A machine arm consists of two parallel steel tubes, 90 mm square, with a 135 mm gap between them. Cables and air hoses leave a column and run along this gap. They need something to lie on, and two paint hoses need a firm place to enter from below.

The gap is 1,520 mm long, from the column's rear face to a cross tube. The support's underside is 25 mm above the tubes' underside. The two hose unions have M16 x 1.5 bodies and clamp between a 19 mm hexagon above and a 22 mm nut below. They stand 210 and 260 mm behind the column, 6 mm off the gap's centreline towards the machine's middle.

The load is about 5 kg of cable, and 50 N when someone pulls a paint hose. Sixty are needed a year.

This is a shelf with a light load over a short span, so flat sheet is enough: DC01, 1.5 mm thick, cut by laser, welded between the tubes and painted with them. The tubes hold both long edges, and no fold is needed over 135 mm.

The sheet is 133 mm wide and nearly fills the gap, so that no cable can slip down beside it. At the full 135 mm it would have no play between tubes that are already welded, and each tube may be 0.9 mm over size, so it could be 1.8 mm too wide to go in. The 1 mm left on each side can be welded over and is too narrow for a cable. It is 1,480 mm long and stops 20 mm short of the column and of the cross tube.

Two 16.2 mm holes take the M16 unions with 0.1 mm of play all round. They are 50 mm apart, which leaves at least 25 mm between the 22 mm nuts for a spanner. The sheet is thin enough for each union to clamp it directly.

CAD program (FreeCAD, mm):

```python
"""Arm floor.

The origin is the middle of the sheet's underside, 760 behind the column's rear face; y runs away from the column, and -x points to the machine's middle.
UNIONS and ARM_REACH are measured from the column's front, which lies 90 ahead of its rear face.
"""

import FreeCAD as App
import Part
from FreeCAD import Vector

WIDTH = 2520
COLUMN_W = 315
ARM_REACH = 1700
TUBE = 90
OUTER = WIDTH / 2
COLUMN_X = OUTER - COLUMN_W / 2
SKIN = 1.5
BULKHEAD_D = 16
UNIONS = [(COLUMN_X - 6, y) for y in (300, 350)]


def block(x, y, z):
    """A box. Each size is a pair (from, to), or one length about zero."""
    spans = [sorted(s) if isinstance(s, tuple) else (-s / 2, s / 2) for s in (x, y, z)]
    return Part.makeBox(*(high - low for low, high in spans), Vector(*(low for low, _ in spans)))


def drill(shape, points, way, d, depth):
    return shape.cut([Part.makeCylinder(d / 2, depth, p, way) for p in points])


p = block(COLUMN_W - 2 * TUBE - 2, ARM_REACH - 2 * TUBE - 40, (0, SKIN))  # 1 of play on each side, as the tubes may be over size
p = drill(p, [Vector(x - COLUMN_X, y - ARM_REACH / 2, 0) for x, y in UNIONS], Vector(0, 0, 1), BULKHEAD_D + 0.2, SKIN)

result = p
Part.show(result)
```
